Cover for the terminal box of an industrial motor, opened with a screwdriver to connect the supply.

- Box rim: 121 mm square, 6.5 mm thick, with four M4 threads at 106 x 106 mm.
- On the rim lies a soft rubber sheet, 121 mm square and 2 mm thick, with 8.5 mm holes round the screws. Its opening is 110 mm square, less a 10 mm square at each corner. It should end up 1.6 mm thick, however hard the screws are driven.
- Pan heads with 8 mm washers need flat seats and room for the driver.
- IP55: dust and water jets. Knocks from tools.
- If it conducts, it must be earthed through the screws.
- No more than 30 mm may stand above the rim.
- 20,000 a year.

A lid on a shop floor gets knocked, so I make it of metal. Aluminium A380 die casts with the screw holes in place and needs no machining, only tumbling and paint. Serrated washers under the heads cut through the paint to earth it.

Four collars, 1.6 mm high and 8 mm across, land on the rim and stop the squeeze at a fifth of the rubber's thickness. Overtightening can't crush it further.

A 6.5 mm skirt reaches 4.9 mm down past the rim's top and keeps a jet from striking the rubber directly. It leaves about 1 mm all round at its edge.

The top is 3.5 mm thick. Its middle rises by 8 mm, which stiffens the panel and gives the wires room. Facets at the corners of this crown keep it more than 8 mm from the screw heads. All walls have draft towards the parting at the skirt's edge.

CAD program (build123d, mm):

```python
"""Lid."""

from math import sqrt
from build123d import *

GASKET_GAP = 1.6
COLLAR_R = 4  # collars round the screws stop the squeeze
RIM_W = 121
LID_PITCH = 106
LID_W, LID_T, SKIRT_H, CROWN_W, CROWN_TOP, CROWN_H = 127, 3.5, 6.5, 98, 86, 8
BASE = (Align.CENTER, Align.CENTER, Align.MIN)


def block(plane, length, width, radius, height, draft):
    """A drafted block with round corners that stands on a plane, or hangs from it."""
    with BuildPart() as body:
        with BuildSketch(plane):
            RectangleRounded(length, width, radius)
        extrude(amount=height, taper=draft)
    return body.part


def crown(inset):
    """The lid's raised middle, with a facet at each corner that clears the screw."""
    with BuildPart() as body:
        for z, width in ((0, CROWN_W), (CROWN_H, CROWN_TOP)):
            with BuildSketch(Plane.XY.offset(z)):
                Rectangle(width - 2 * inset, width - 2 * inset)
        loft(ruled=True)
        fillet(body.edges().group_by(Axis.Z)[-1], 1.2)
        with BuildSketch():
            across = (CROWN_TOP + 2) * sqrt(2) - 3 * inset
            Rectangle(across, across, rotation=45)
        extrude(amount=CROWN_H, taper=8, mode=Mode.INTERSECT)
    return body.part


with BuildPart() as lid:
    add(block(Plane.XY.offset(-SKIRT_H), LID_W, LID_W, 4, SKIRT_H + LID_T, 1.5))
    fillet(lid.edges().group_by(Axis.Z)[-1], 1.2)
    with Locations((0, 0, LID_T)):
        add(crown(0))
    add(block(Plane.XY.offset(-SKIRT_H), RIM_W + 2, RIM_W + 2, 2.5, SKIRT_H, 3.5), mode=Mode.SUBTRACT)
    add(crown(2.5), mode=Mode.SUBTRACT)
    with Locations((0, 0, -GASKET_GAP)), GridLocations(LID_PITCH, LID_PITCH, 2, 2):
        Cone(COLLAR_R - 0.1, COLLAR_R, GASKET_GAP, align=BASE)
        Cone(2.25, 2.5, GASKET_GAP + LID_T, align=BASE, mode=Mode.SUBTRACT)

result = lid.part
```
